Under the battery of a small robot goes a springy layer that keeps the pack from rattling and sliding. The pack weighs 0.29 kg, its flat underside measures 56.8 x 48.6 mm, and a strap over it leaves a gap of 3.4 mm above the metal deck. In a knock of 5 g the pack pushes sideways with 14 N; the car is used indoors, the pack is taken out now and then, and 500 cars are built a year.

The layer must push the pack against the strap firmly enough for friction to hold it. Closed-cell EPDM foam, 5 mm thick, is squeezed by a third in the 3.4 mm gap and presses back at about 30 kPa. Over 56 × 46 mm that makes 77 N, so a friction coefficient of 14 / 77 = 0.18 is enough to stop the pack sliding in the knock. The foam also takes up small differences in pack height.

The pad is 56 × 46 mm, just inside the flat of the pack's underside, so that all of it is pressed evenly. It is cut from self-adhesive sheet and stuck to the deck, and stays there when the pack is lifted out. The corners are rounded by 2 mm.

CAD program (CadQuery, mm):

```python
"""Battery pad. Closed-cell EPDM, drawn free: the strap presses the pack a third into it, at about 30 kPa."""

import cadquery as cq

PAD_W = 56
PAD_L = 46
PAD_T = 5
STRAP_CORNER_R = 2

result = (
    cq.Workplane("XY")
    .rect(PAD_W, PAD_L)
    .extrude(PAD_T)
    .edges("|Z")
    .fillet(STRAP_CORNER_R)
)
```
